The outer skin of a scrubbing robot's base must also feel any touch: it floats between a chassis plate, 472 mm square with corner arcs about (±80, ±80), and a deck 4 mm above it, and a push under 50 N must move it 1 mm onto one of four switches, which allow 3 mm more. Fourteen 10 mm bosses join the plates, with x right and y forward from the centre: those at (±172, 198) and (±143, −216) carry 22 mm foam rings, the rest stand at (±225, 119), (±119, 225), (±216, −143), (±231, 35) and (±231, −55). The gap also holds the 36 mm rim of a hose bush at (24, −30) and the tank catch's hook, which drops through a 32 by 12 mm slot about (0, −186.5); a key must reach the screws at (±9, −208), and the deck has a 13.4 mm hole at (0, 77) for the land of the shell's gate. The chassis's top is 161 mm above the floor, the walls of the body above reach 245.2 mm from the centre, its 28 mm wide tank catch 250 mm at the middle of the rear, and the bar of its handle, when folded, 276 mm ahead, side doors need openings up to 97 mm above the floor from y 29 to 147, a rubber skirt closes the last 20 mm or so, and 1,000 are needed a year.

Skin and bumper become one ABS moulding, because a separate bumper would leave parts of the sides blind.

A 3.6 mm flange slides in the 4 mm gap. Four holes hold the foam rings, which centre it. The other ten are 15 mm wide round 10 mm bosses, so travel ends at 2.5 mm, past the switches' 1 mm and short of their limit of 4.

The wall is 3 mm thick and leans 1° to leave the mould. Its foot stands 248 mm from the centre, 2.8 mm outside the walls of the body above, so it still leads them at full travel.

The foot alone doesn't lead everywhere. At the rear the tank catch stands 2 mm outside it, so without a pad a flat wall would press the catch, and could free the tank, before the bumper felt it. The rear wall therefore has a pad 40 mm wide about x 0, 7.5 mm proud from the foot up to the flange. A push on the pad alone can bend the middle of the wall's free foot, so the pad leads at the flange too: there it stands 253 mm from the centre, and at full travel 250.5, still 0.5 mm outside the catch. It is cored out behind to a 3 mm wall, and the skirt runs straight across the hollow.

Ahead, the bar of the folded handle meets a flat wall 28 mm before the foot does. The handle's designer is asked to shorten its stop slot, so that the fold ends 45° sooner; the bar then reaches only 185 mm, but stands about 814 mm above the floor. Until that is done, the handle must be locked there for driving.

Crossed spokes inside the flange carry the plastic from a gate at their crossing to the wall and keep the large ring square. Two slides in the mould form the door openings. Sills at their lower corners give the doors a seat.

CAD program (FreeCAD, mm):

```python
"""Base shell."""

import FreeCAD as App
import Part
from FreeCAD import Vector
from math import asin, atan2, cos, hypot, radians, sin, tan

SIDES = (1, -1)  # right, left
Z = Vector(0, 0, 1)
FAR = 900  # beyond everything, for cuts that run right through
WALL = 3
DRAFT = 1
STRAIGHT = 80
BASE_Z0, DECK_Z, BASE_HALF = 22, 168, 248
SKIRT_Z1 = 34
SILL_Y0, SILL_Y1, SILL_Z = 32.5, 146, 26  # squeegee, tray and roller leave between the door's two sills
DOOR_Y0 = 26
DOOR_SHOULDER = 66
DOOR_R = 40
KNOB_Y = 110
KNOB_Z = 60
GUIDE_X = 231
GUIDE_Y = -10
GUIDE_PITCH = 90
CATCH_W = 28
HOOK_Y = -192
CHASSIS_Z1 = 161
FLANGE_HALF = 216
DECK_SCREW_HALF = 230
DECK_Z0 = DECK_Z - WALL
SPOKE_Y = 77
SPOKE_W = 26
BUMP_TRAVEL, FLANGE_Z1, RIM_Z, DECK_BOSS, BUMP_RING = 2.5, DECK_Z0 - 0.4, DECK_Z - 0.5, 10, (22, 3.5)
PAD_W, PAD_OUT, PAD_R = 40, 7.5, 7  # at full travel the rear pad still stands 0.5 outside the tank's catch
HANGER_PITCH = 18
SQUEEGEE_PIVOT_Y = -208
EXHAUST_AT = (24, -30)
BASE_HOLE = 32


def base_half(z):
    return BASE_HALF - (z - BASE_Z0) * tan(radians(DRAFT))


def polar(r, angle):
    return r * cos(radians(angle)), r * sin(radians(angle))


def on_corners(half, angles):
    """Points on the plan's corner arcs, right and left; positive angles lie in front."""
    return [(s * (STRAIGHT + x), y + (STRAIGHT if y > 0 else -STRAIGHT)) for s in SIDES for x, y in (polar(half - STRAIGHT, a) for a in angles)]


def both(*points):
    return [(s * x, *rest) for s in SIDES for x, *rest in points]


BUMP_RINGS = on_corners(DECK_SCREW_HALF, (52, -65))
DECK_SCREWS = BUMP_RINGS + on_corners(DECK_SCREW_HALF, (15, 75, -25))
GUIDE_SCREWS = both(*[(GUIDE_X, GUIDE_Y + s * GUIDE_PITCH / 2) for s in SIDES])


def rounded(w, h, r, y=0, z=0):
    """The wire of a rectangle with corner radius r; a slot if r is half its height."""
    dx, dy = w / 2 - r, h / 2 - r
    centres = [(dx, y + dy), (-dx, y + dy), (-dx, y - dy), (dx, y - dy)]
    arcs = [Part.makeCircle(r, Vector(cx, cy, z), Z, 90 * k, 90 * k + 90) for k, (cx, cy) in enumerate(centres)]
    edges = []
    for arc, following in zip(arcs, arcs[1:] + arcs[:1]):
        edges.append(arc)
        start, end = arc.valueAt(arc.LastParameter), following.valueAt(following.FirstParameter)
        if start.distanceToPoint(end) > 1e-6:
            edges.append(Part.makeLine(start, end))
    return Part.Wire(edges)


def hoop(face):
    """A section drawn in XZ, from the corner's axis outwards, swept round the plan."""
    corner = face.revolve(Vector(0, 0, 0), Z, 90).translated(Vector(STRAIGHT, STRAIGHT, 0))
    side = face.translated(Vector(STRAIGHT, -STRAIGHT, 0)).extrude(Vector(0, 2 * STRAIGHT, 0))
    parts = [part.rotated(Vector(0, 0, 0), Z, 90 * k) for k in range(4) for part in (corner, side)]
    return parts[0].multiFuse(parts[1:]).removeSplitter()


def wall_section():
    """The wall with its rounded rim and the flange inside it."""
    r, a = 2, radians(DRAFT)
    x, z = base_half(RIM_Z - r) - r / cos(a) - STRAIGHT, RIM_Z - r

    def on_rim(angle):
        return Vector(x + r * cos(angle), 0, z + r * sin(angle))

    top = base_half(RIM_Z)
    rim = Part.Arc(on_rim(a), on_rim((a + radians(90)) / 2), on_rim(radians(90))).toShape()
    corners = [(top - WALL, RIM_Z), (top - WALL, FLANGE_Z1), (FLANGE_HALF, FLANGE_Z1), (FLANGE_HALF, CHASSIS_Z1),
               (base_half(CHASSIS_Z1) - WALL, CHASSIS_Z1), (BASE_HALF - WALL, BASE_Z0), (BASE_HALF, BASE_Z0)]
    points = [on_rim(radians(90))] + [Vector(half - STRAIGHT, 0, h) for half, h in corners] + [on_rim(a)]
    return Part.Face(Part.Wire([rim] + Part.makePolygon(points).Edges))


def door_outline(inset, z0, x):
    """The roller door from the side: an arch about the knob, and a slope down to its rear shoulder."""
    r, dy, dz = DOOR_R - inset, KNOB_Y - DOOR_Y0, KNOB_Z - DOOR_SHOULDER
    slope = atan2(dz, dy) + asin(DOOR_R / hypot(dy, dz))

    def on_arc(y, z, radius, angle):
        return Vector(x, y + radius * cos(angle), z + radius * sin(angle))

    steep = radians(90) + slope
    crest = on_arc(KNOB_Y, KNOB_Z, r, steep)
    end = Vector(x, KNOB_Y + r, KNOB_Z)
    arch = Part.Arc(crest, on_arc(KNOB_Y, KNOB_Z, r, steep / 2), end).toShape()

    rear, round_r = DOOR_Y0 + inset, 10 - inset
    shoulder_z = crest.z - (crest.y - rear) * tan(slope)
    cy, cz = rear + round_r, shoulder_z + round_r * tan(slope) - round_r / cos(slope)
    upper, lower = on_arc(cy, cz, round_r, steep), Vector(x, rear, cz)
    shoulder = Part.Arc(upper, on_arc(cy, cz, round_r, (steep + radians(180)) / 2), lower).toShape()

    foot = Part.makePolygon([lower, Vector(x, rear, z0), Vector(x, KNOB_Y + r, z0), end])
    return Part.Face(Part.Wire([arch, Part.makeLine(crest, upper), shoulder] + foot.Edges))


def door_opening(s):
    # the door's snap and lug stand on these
    sills = [Part.makeBox(2 * FAR, FAR, FAR, Vector(-FAR, SILL_Y0 - FAR, SKIRT_Z1 - FAR)),
             Part.makeBox(2 * FAR, FAR, FAR, Vector(-FAR, SILL_Y1, SILL_Z - FAR))]
    return door_outline(WALL, BASE_Z0 - 1, s * 215).extrude(Vector(s * 85, 0, 0)).cut(sills)


def hook_slot(grow=0, z=0):
    return rounded(CATCH_W + 4 + 2 * grow, 12 + 2 * grow, 1 + grow, HOOK_Y + 5.5, z)


def rear_pad(z1, inset=0):
    """It meets a flat wall before the tank's catch does. With an inset, the room in it."""
    w, h, r, y = PAD_W - 2 * inset, 60, PAD_R - inset, 30 + inset - BASE_HALF - PAD_OUT
    taper = (z1 - BASE_Z0) * tan(radians(DRAFT))
    return Part.makeLoft([rounded(w, h, r, y, BASE_Z0), rounded(w - 2 * taper, h - 2 * taper, r - taper, y, z1)], True, True)


play = 2 * BUMP_TRAVEL
flange_t = FLANGE_Z1 - CHASSIS_Z1
shell = hoop(wall_section())

# spokes that feed the wall and keep it square
spokes = Part.makeBox(SPOKE_W, 2 * DECK_SCREW_HALF, flange_t, Vector(-SPOKE_W / 2, -DECK_SCREW_HALF, CHASSIS_Z1))
spokes = spokes.multiFuse([
    Part.makeBox(2 * DECK_SCREW_HALF, SPOKE_W + 4, flange_t, Vector(-DECK_SCREW_HALF, SPOKE_Y - (SPOKE_W + 4) / 2, CHASSIS_Z1)),
    Part.Face(rounded(76, 74, 12, -194, CHASSIS_Z1)).extrude(Z * flange_t),
])
spokes = spokes.cut([
    Part.Face(hook_slot(2 + BUMP_TRAVEL, CHASSIS_Z1)).extrude(Z * flange_t),
    Part.makeCylinder((BASE_HOLE + 5 + play) / 2, flange_t, Vector(*EXHAUST_AT, CHASSIS_Z1)),
    Part.Face(rounded(HANGER_PITCH + 12, 12, 6, SQUEEGEE_PIVOT_Y, CHASSIS_Z1)).extrude(Z * flange_t),
])
land = Part.makeCylinder(4, RIM_Z - FLANGE_Z1, Vector(0, SPOKE_Y, FLANGE_Z1))  # land for the sprue
shell = shell.multiFuse([spokes, land]).removeSplitter()

# from 1 mm deep in the rear wall
outside = Part.Face(Part.makePolygon([Vector(-PAD_W, y, z) for y, z in (
    (1 - BASE_HALF, BASE_Z0), (-FAR, BASE_Z0), (-FAR, FLANGE_Z1), (1 - base_half(FLANGE_Z1), FLANGE_Z1), (1 - BASE_HALF, BASE_Z0))]))
shell = shell.fuse(rear_pad(RIM_Z).common(outside.extrude(Vector(2 * PAD_W, 0, 0)))).removeSplitter()
shell = shell.cut(rear_pad(CHASSIS_Z1, WALL))
shell = shell.cut([door_opening(s) for s in SIDES])

for d, points in ((BUMP_RING[0] - 0.4, BUMP_RINGS), (DECK_BOSS + play, DECK_SCREWS[len(BUMP_RINGS):] + GUIDE_SCREWS)):  # the deck's bosses stand in these, and end the travel
    shell = shell.cut([Part.makeCone(d / 2, d / 2 + flange_t * tan(radians(DRAFT)), flange_t, Vector(x, y, CHASSIS_Z1)) for x, y in points])

result = shell.removeSplitter()
Part.show(result)
```
